Where the supply cable leaves an electrical box, this piece closes the opening in the wall and holds the cable's entry. Taking the cable's axis as the origin, the opening runs from x = -90 to 90 mm and z = -75 to 50 mm, with M6 nuts in the wall at x = 0 and ±100 mm, z = -85 and 60 mm. It must take either an M63 gland or a rubber grommet with a groove 2 mm wide round a 63.3 mm neck, and on its inner side a cable clamp's feet are riveted at x = ±75 mm, z = -59 and -39 mm, bringing in up to 200 N of cable pull; the box is IP30, stands indoors, and sells 2,000 a year.

The grommet's groove settles the thickness: 2 mm. A flat blank of galvanised sheet, cut by laser, does the rest and needs neither bending nor paint.

I make it 220 x 165 mm, so that it laps the wall by 20 mm all round and leaves no gap for a wire. Its corners are rounded to 5 mm. The main hole is 63.3 mm, which suits both the gland and the grommet's neck, so one plate serves every site.

Six 7.5 mm holes pass the M6 screws with 1.5 mm to spare for the wall's tolerances. The cable's 200 N comes to about 33 N a screw. Four 4.1 mm holes take 4 mm blind rivets for the clamp. They lie 84 mm or more from the axis, so a gland's lock nut has a flat seat round the hole.

The part in CadQuery (millimetres):

```python
"""Cable plate."""

import cadquery as cq

PLATE = 2
WIDE_HOLE = 7.5  # for M6, with room for the wall's tolerances
RIVET_HOLE = 4.1
ENTRY_X = (-90, 90)
ENTRY_H = (-75, 50)
ENTRY_LAP = 20
ENTRY_SCREWS = [(x, z) for x in (ENTRY_X[0] - ENTRY_LAP / 2, 0, ENTRY_X[1] + ENTRY_LAP / 2)
                for z in (ENTRY_H[0] - ENTRY_LAP / 2, ENTRY_H[1] + ENTRY_LAP / 2)]
GLAND_HOLE = 63.3  # gland hole M63
CLAMP_RIVETS = [(x, z) for x in (-75, 75) for z in (-59, -39)]

plate = (
    cq.Workplane("XZ")
    .moveTo(sum(ENTRY_X) / 2, sum(ENTRY_H) / 2)
    .rect(ENTRY_X[1] - ENTRY_X[0] + 2 * ENTRY_LAP, ENTRY_H[1] - ENTRY_H[0] + 2 * ENTRY_LAP)
    .extrude(-PLATE)
    .edges("|Y")
    .fillet(5)
    .pushPoints([(0, 0)])
    .hole(GLAND_HOLE)
    .pushPoints(ENTRY_SCREWS)
    .hole(WIDE_HOLE)
    .pushPoints(CLAMP_RIVETS)
    .hole(RIVET_HOLE)
)

result = plate
```
